- Carries everything that turns in a 400 W servo motor: 3.82 N m peak, 3,000 rpm.
- Datum: mounting face, z rearward.
- Pulley: bore 14, from z −23.8 to −9.5, key 5 × 5 × 12, clamped by an M5 end screw; 180 N across at z −21, 90 N along.
- Lip seal for 17 mm, z −2.7 to 4.3.
- Bearing 6003, z 7 to 17, fixed both ways. It is in the housing first; the shaft enters it from the rear.
- Rotor core: bore 14.06, z 24 to 85, with a 2.94 mm key tab reaching in to 6.15 from the axis; slides on from the rear.
- Brake hub: bore 12, z 87.9 to 99.9, key 4 × 4 × 10; 2.2 N m.
- Bearing 6000, z 124.5 to 132.5.
- Resolver rotor: bore 8, z 137.5 to 153.5, key 2 × 2 × 8, then 1 mm shim and M6 × 0.75 nut.
- 6,000 a year.

Stress is low: the belt's pull puts 51 N on the rear bearing, which bends the 14 mm section behind the collar with 51 × 104.5 N mm, or about 20 MPa. Fits and running truth decide, so the shaft is C45, turned, its keyways milled, and all seats ground in one holding. A plain M5 hole and a flat M6 end would give nothing to hold it by, so it has two 60° centres: one 7 mm across at the mouth of the M5 hole, and one 3.35 mm across, with a 1.6 mm pilot, in the M6 end. The first takes 1.7 mm of the M5 thread; the end screw reaches 6.5 mm in, so 4.8 mm of it holds, about its own diameter.

The diameters fall toward the rear from a 21 mm collar, so core, hub, bearing and resolver slide on in turn. The collar stops the front bearing on one side, and a circlip groove takes the other.

The seal track is hardened and ground to 16.9 mm. The bearing slides over it freely and is pressed only on its own seat of 17.005 mm. The track's front end is the pulley's shoulder. The shaft ends 0.5 mm inside the pulley's bore, so the end screw clamps the pulley and not the shaft.

The core's keyway is 3 mm wide and runs out past the step to the hub seat, so the key tabs can enter from the rear.

The model, in CadQuery:

```python
"""Shaft."""

import math
import cadquery as cq

SIDE = 60
SEAM_AT = 124
LEAD = 0.5  # lead-in chamfer
EDGE = 0.3  # small chamfer
SEAL_TRACK = 16.9  # within the h11 that DIN 3760 gives a 17 mm seal, and the bearing slides over it
JOURNAL_AT = 4.7
FRONT_BEARING = (17, 35, 10)  # bore, outside, width
FRONT_JOURNAL_D = FRONT_BEARING[0] + 0.005  # the middle of k5
FRONT_BEARING_AT = 7
FRONT_SHOULDER_AT = FRONT_BEARING_AT + FRONT_BEARING[2]
CIRCLIP_GROOVE = (16.2, 1.1)  # DIN 471, 17 x 1
STACK_AT = 27
CORE_KEY = (3, 1.2)  # keyway in the shaft: wide, and 0.3 more than its depth
BALANCE_T = 3
SHAFT_D = 14
SHAFT_FROM = -23.3
SHAFT_TO = 160.2
SLIP = 0.02  # under pulley, brake hub and resolver
COLLAR_D = 21
HUB_SEAT_D = 12
PULLEY_KEY = (5, 12, 3, 2.3)  # wide, long, depth in the shaft, depth in the hub
PULLEY_KEY_AT = -16.3
HUB_KEY = (4, 10, 2.5, 1.8)
RESOLVER_KEY = (2, 8, 1.2, 1)
END_THREAD = (5, 9)
NUT_THREAD = (6, 0.75)
END_CENTRE_D = 7  # 60 degree centre at the mouth of the M5 hole; the seats are ground between it and the next
NUT_CENTRE = (3.35, 1.6, 3.5)  # 60 degree centre in the M6 end: across, pilot, deep
CENTRE_DEPTH = math.sqrt(3) / 2  # of a 60 degree cone, in diameters
PULLEY_AT = -29
PULLEY_L = 19.5
BRAKE_SEAT_Z = -0.5
REAR_BEARING = (10, 26, 8)  # 6000
REAR_JOURNAL_D = REAR_BEARING[0] + 0.004  # the middle of k5
REAR_BEARING_Z = 0.5
BRAKE_L = 19
BRAKE_AT = SEAM_AT + BRAKE_SEAT_Z - BRAKE_L  # its pole face
BRAKE_GAP = 0.2
ARMATURE_T = 3.8
ARMATURE_AT = BRAKE_AT - BRAKE_GAP - ARMATURE_T
HUB_L = 12
HUB_AT = ARMATURE_AT - 0.6 - HUB_L
RESOLVER_L = 16
RESOLVER_BORE = 8
RESOLVER_Z = 13.5
RESOLVER_AT = SEAM_AT + RESOLVER_Z


def chamfered(profile):
    """A turned profile with each chamfer written out as two points."""
    points = []
    for k, (d, z, *chamfer) in enumerate(profile):
        if not chamfer:
            points.append((d, z))
            continue
        for other in (profile[k - 1], profile[(k + 1) % len(profile)]):
            share = chamfer[0] / math.hypot((other[0] - d) / 2, other[1] - z)
            points.append((d + (other[0] - d) * share, z + (other[1] - z) * share))
    return points


def turned(profile):
    """A solid turned about Z from corners (diameter, z) or (diameter, z, chamfer)."""
    points = [(d / 2, z) for d, z in chamfered(profile)]
    return cq.Workplane("XZ").polyline(points).close().revolve(360, (0, 0, 0), (0, 1, 0))


def tapped_hole(d, depth, drill, drilled):
    """A blind tapped hole that runs from z = 0 toward -z."""
    return turned([(0, 0), (d, 0), (d, -depth), (drill, -depth), (drill, -drilled), (0, -drilled - 0.3 * drill)])


END_HOLE = (*END_THREAD, 4.2, 11)


def groove_ring(floor, start, end):
    return turned([(floor, start), (SIDE, start), (SIDE, end), (floor, end)])


HUB_END_AT = PULLEY_AT + PULLEY_L
REAR_BEARING_AT = SEAM_AT + REAR_BEARING_Z
NUT_AT = RESOLVER_AT + RESOLVER_L
SHAFT_PROFILE = [
    (0, SHAFT_FROM), (SHAFT_D - SLIP, SHAFT_FROM, LEAD), (SHAFT_D - SLIP, HUB_END_AT), (SEAL_TRACK, HUB_END_AT, EDGE), (SEAL_TRACK, JOURNAL_AT - 0.3),
    (FRONT_JOURNAL_D, JOURNAL_AT), (FRONT_JOURNAL_D, FRONT_SHOULDER_AT),
    (COLLAR_D, FRONT_SHOULDER_AT, 0.3), (COLLAR_D, STACK_AT - BALANCE_T, 0.3), (SHAFT_D, STACK_AT - BALANCE_T), (SHAFT_D, HUB_AT, 0.3), (HUB_SEAT_D - SLIP, HUB_AT),
    (HUB_SEAT_D - SLIP, REAR_BEARING_AT, 0.3), (REAR_JOURNAL_D, REAR_BEARING_AT), (REAR_JOURNAL_D, RESOLVER_AT, 0.3), (RESOLVER_BORE - SLIP, RESOLVER_AT),
    (RESOLVER_BORE - SLIP, NUT_AT - 2, 0.3), (NUT_THREAD[0], NUT_AT - 2), (NUT_THREAD[0], SHAFT_TO, LEAD), (0, SHAFT_TO)]
SHAFT_GROOVES = [(CIRCLIP_GROOVE[0], FRONT_BEARING_AT - CIRCLIP_GROOVE[1], FRONT_BEARING_AT), (4.9, NUT_AT - 2, NUT_AT - 0.5)]  # floor, from, to
CENTRE_D, PILOT_D, PILOT_END = NUT_CENTRE
SHAFT_CENTRES = [
    [(0, SHAFT_FROM), (END_CENTRE_D, SHAFT_FROM), (0, SHAFT_FROM + END_CENTRE_D * CENTRE_DEPTH)],
    [(0, SHAFT_TO), (CENTRE_D, SHAFT_TO), (PILOT_D, SHAFT_TO - (CENTRE_D - PILOT_D) * CENTRE_DEPTH), (PILOT_D, SHAFT_TO - PILOT_END),
     (0, SHAFT_TO - PILOT_END - 0.3 * PILOT_D)]]
KEYWAYS = [(PULLEY_KEY[0], PULLEY_KEY_AT, PULLEY_KEY[1], SHAFT_D / 2 - PULLEY_KEY[2]),
           (CORE_KEY[0], (STACK_AT + HUB_AT) / 2, HUB_AT - STACK_AT + CORE_KEY[0], SHAFT_D / 2 - CORE_KEY[1] + 0.3),
           (HUB_KEY[0], HUB_AT + HUB_L / 2 + 0.5, HUB_KEY[1], HUB_SEAT_D / 2 - HUB_KEY[2]),
           (RESOLVER_KEY[0], RESOLVER_AT + RESOLVER_L / 2 - 1, RESOLVER_KEY[1], RESOLVER_BORE / 2 - RESOLVER_KEY[2])]

shaft = turned(SHAFT_PROFILE)
for groove in SHAFT_GROOVES:
    shaft = shaft.cut(groove_ring(*groove))
for wide, middle, long, floor in KEYWAYS:
    shaft = shaft.cut(cq.Workplane("XZ", origin=(0, floor, middle)).slot2D(long, wide, 90).extrude(-5))
shaft = shaft.cut(tapped_hole(*END_HOLE).rotate((0, 0, 0), (1, 0, 0), 180).translate((0, 0, SHAFT_FROM)))
for centre in SHAFT_CENTRES:
    shaft = shaft.cut(turned(centre))

result = shaft
```
